- The part is the lower half of a clamp on a drone's arm tube. It must also fix where the clamped item sits along and around the tube: a motor pair on four arms, an antenna mast on one.
- Datum: the tube's axis, at the clamp's middle.
- Tube: 18 mm outside, 1.5 mm wall, with a 3.1 mm hole in its underside at the datum.
- Upper half: bored for the same tube, with M3 screws 12 mm either side of the axis.
- Below: a 2 mm motor plate, 33 mm wide, bears 13 mm under the axis.
- Along the tube: a 9 mm wire hole is centred 10 mm away.
- Load: 40 N of lift from the motor pair, with vibration.
- 250 needed a year.

Friction should carry the load, and a pin should only give the position. I mill the half from 6061-T6, profiled along the tube's axis, 31 mm wide with an 18 mm bore.

It stops 0.5 mm short of the tube's centre line, so the screws squeeze the tube before the halves can meet. The 3.4 mm screw holes leave 1.3 mm to the bore and 1.8 mm to the outside.

The wire hole begins 5.5 mm from the datum. A length of 8 mm along the tube stays 1.5 mm clear of it.

A 2.98 mm hole through the middle takes a pressed 3 × 6 mm steel pin. The metal below the bore is 4 mm thick, so 2 mm of pin stands up and passes right through the tube's 1.5 mm wall.

The model, in CadQuery:

```python
"""Keyed clamp, drawn upside down: the origin is on the tube's axis, x runs along the tube and z points down."""

import cadquery as cq

CLEAR = {3: 3.4, 4: 4.5, 6.35: 6.6, 8: 8.2, 10: 10.2}
LEAD_IN = 0.3
TUBE_D = 18
CLAMP_W, CLAMP_H, CLAMP_T = 31, 13, 8
CLAMP_GAP = 0.5  # each half stops short of the tube's middle, so that the screws squeeze
CLAMP_SCREWS = 24
TUBE_PIN_D = 3
TUBE_PIN_HOLE = TUBE_PIN_D - 0.02
CLAMP_HOLES = [(0, side * CLAMP_SCREWS / 2) for side in (1, -1)]


def clamp_section(height):
    """Half a tube clamp, across the tube's axis."""
    return (
        cq.Sketch()
        .push([(0, (height + CLAMP_GAP) / 2)])
        .rect(CLAMP_W, height - CLAMP_GAP)
        .reset()
        .circle(TUBE_D / 2, mode="s")
        .reset()
        .vertices()
        .chamfer(LEAD_IN)
        .reset()
    )


def make_tube_clamp():
    return (
        cq.Workplane("YZ")
        .placeSketch(clamp_section(CLAMP_H))
        .extrude(CLAMP_T / 2, both=True)
        .faces(">Z")
        .workplane(origin=(0, 0, 0))
        .pushPoints(CLAMP_HOLES)
        .hole(CLEAR[3])
    )


clamp = make_tube_clamp().faces(">Z").workplane(origin=(0, 0, 0)).hole(TUBE_PIN_HOLE)

result = clamp
```
